Where a servo's lead leaves the case we need a seal that also protects the wires from sharp bends. The datum is the lead's centre line at the outer face of the end wall.
- Wall: 1.32 mm thick, with a notch 6 mm wide whose roof is 1.15 mm above the datum. A cover closes it from below, 1.6 mm under the datum.
- Lead: three 1.3 mm wires side by side, joined by a web 0.8 mm thick; 3.9 mm wide in all. It is bonded in place.
- Inside, a circuit board begins 2.77 mm from the outer face.
- Outside, stay within 8 mm of the wall and 2 mm above the datum, so that the servo can be tilted into its tray.

Dust, splashes and tugs on the lead are normal. Make 30,000 a year.

The joint closes around this piece, so it can be trapped instead of threaded through a hole. It is moulded in nitrile rubber, parted through the plane of the lead, with a slide forming the slot.

The neck is 6.35 x 3.1 mm at rest, 0.35 mm more than the notch each way. Closing the cover squeezes it against the wall and onto the wires.

A flange inside and the boot outside are both 7.6 mm wide and overlap the notch by 0.8 mm at each side, so a tug can't draw the grommet out. The flange is 1 mm thick and ends 2.35 mm in, 0.4 mm short of the board.

Outside, the boot tapers over 6.4 mm from 7.6 x 3.2 to 6.0 x 2.8 mm. It grows softer toward its tip and spreads the lead's bend. The slot follows the outline of the three wires, so no gap stays open between them.

The model, in FreeCAD:

```python
"""Cable grommet. Its origin is the middle of the lead at the case's outer wall; the boot points to -x."""

import math

import FreeCAD as App
import Part
from FreeCAD import Vector

cover_z = 2.6
seam_l = 39.8
bay_l = 37.2
board_t = 0.8
board_z = 2.75
board_top_z = board_z + board_t
wire_d = 1.3
lead_z = board_top_z + wire_d / 2
grommet_w, grommet_h, grommet_l, grommet_tip_w, grommet_tip_h = 7.6, 3.2, 6.4, 6.0, 2.8
notch_w, notch_top, grommet_flange_t, grommet_web = 6.0, 5.35, 1.0, 0.8
grommet_squeeze = 0.35  # its neck is this much wider and higher than the notch, and grips the lead


def rounded_rectangle(x, width, height, radius):
    """A wire across the lead at x, centred on it."""
    y, z = width / 2, height / 2
    m = radius * (1 - math.sqrt(0.5))

    def line(a, b):
        return Part.LineSegment(Vector(x, *a), Vector(x, *b)).toShape()

    def arc(a, b, c):
        return Part.Arc(Vector(x, *a), Vector(x, *b), Vector(x, *c)).toShape()

    return Part.Wire([
        line((-y + radius, -z), (y - radius, -z)),
        arc((y - radius, -z), (y - m, -z + m), (y, -z + radius)),
        line((y, -z + radius), (y, z - radius)),
        arc((y, z - radius), (y - m, z - m), (y - radius, z)),
        line((y - radius, z), (-y + radius, z)),
        arc((-y + radius, z), (-y + m, z - m), (-y, z - radius)),
        line((-y, z - radius), (-y, -z + radius)),
        arc((-y, -z + radius), (-y + m, -z + m), (-y + radius, -z)),
    ])


def ribbon_section(x):
    """The three joined wires of the lead."""
    r = wire_d / 2
    z = grommet_web / 2
    dy = math.sqrt(r**2 - z**2)  # from a wire's middle to where it meets the web
    inner, outer = dy, wire_d - dy

    def line(a, b):
        return Part.LineSegment(Vector(x, *a), Vector(x, *b)).toShape()

    def arc(a, b, c):
        return Part.Arc(Vector(x, *a), Vector(x, *b), Vector(x, *c)).toShape()

    return Part.Face(Part.Wire([
        arc((-inner, -z), (0, -r), (inner, -z)),
        line((inner, -z), (outer, -z)),
        arc((outer, -z), (wire_d + r, 0), (outer, z)),
        line((outer, z), (inner, z)),
        arc((inner, z), (0, r), (-inner, z)),
        line((-inner, z), (-outer, z)),
        arc((-outer, z), (-wire_d - r, 0), (-outer, -z)),
        line((-outer, -z), (-inner, -z)),
    ]))


wall_t = (seam_l - bay_l) / 2 + 0.05
boot = Part.makeLoft([
    rounded_rectangle(0, grommet_w, grommet_h, 0.8),
    rounded_rectangle(-grommet_l, grommet_tip_w, grommet_tip_h, 0.8),
], True)

# Neck at its free size, and inner flange
neck_w = notch_w + grommet_squeeze
neck_h = notch_top - cover_z + grommet_squeeze
neck = Part.makeBox(wall_t, neck_w, neck_h, Vector(0, -neck_w / 2, cover_z - lead_z))
flange = Part.Face(rounded_rectangle(wall_t, grommet_w, grommet_h, 0.8)).extrude(Vector(grommet_flange_t, 0, 0))
part = boot.fuse(neck).fuse(flange).removeSplitter()

lead = ribbon_section(-grommet_l).extrude(Vector(2 * grommet_l, 0, 0))
result = part.cut(lead).removeSplitter()
Part.show(result)
```
